- Closes a hatch in the underside of a drone's wing and carries the motor's speed controller, which must shed its heat to the air outside.
- Hatch seat: 33.6 x 66.6 mm at the skin, narrowing at 45° all round over a depth of 1.5 mm. Two pilot holes for 2.2 mm tapping screws lie on the long centreline, 57 mm apart.
- Controller: 22 x 34 x 9 mm, 22 g, taped to the cover's inner face at its centre. Its heat sink, 14 x 30 mm, stands 2.5 mm proud on the side toward the cover.
- The outside should lie flush with the wing, apart from the heat sink and the screws' heads.
- The controller runs hot in the hover; the air is up to 35 °C.
- 60 a year, two per aircraft.

Heat picks the material: PETG stays firm at temperatures where PLA softens. The part is a flat plate, printed flat.

The plate is 1.5 mm thick, as deep as the seat, so it lies flush. Its edges lean in at 45° like the seat's, with 0.3 mm of play a side, and centre the cover as the screws draw it in. The sharp outer rim of the bevel is cut back by 0.6 mm, which leaves 31.8 x 64.8 mm.

A 15 x 31 mm window lets the heat sink through with 0.5 mm all round. The sink then stands 1 mm out into the airstream, while the controller's body rests on the plate round the window.

Two 2.4 mm holes, 57 mm apart, take the screws. The controller comes out with its cover, so it can be wired outside the wing.

The part in build123d (millimetres):

```python
"""Controller cover."""

from build123d import *

COVER = 1.5
ESC_COVER = (33, 66)
ESC_SCREW_PITCH = 57
ESC_SINK = (14, 30, 2.5)


def frustum(size, z0, z1):
    """A plate of that size at z = 0, whose edges lean in by 45 degrees."""
    return Solid.make_loft([Wire.make_rect(size[0] - 2 * z, size[1] - 2 * z, Plane.XY.offset(z)) for z in (z0, z1)], True)


def cover_plate(size):
    """Its bevel sits in the wing's seat."""
    return frustum(size, 0, COVER) & Solid.make_box(size[0] - 1.2, size[1] - 1.2, COVER, Plane((0.6 - size[0] / 2, 0.6 - size[1] / 2, 0)))


with BuildPart() as cover:
    add(cover_plate(ESC_COVER))
    with BuildSketch():
        RectangleRounded(ESC_SINK[0] + 1, ESC_SINK[1] + 1, 0.5)
        with GridLocations(0, ESC_SCREW_PITCH, 1, 2):
            Circle(1.2)
    extrude(amount=COVER, mode=Mode.SUBTRACT)

result = cover.part
```
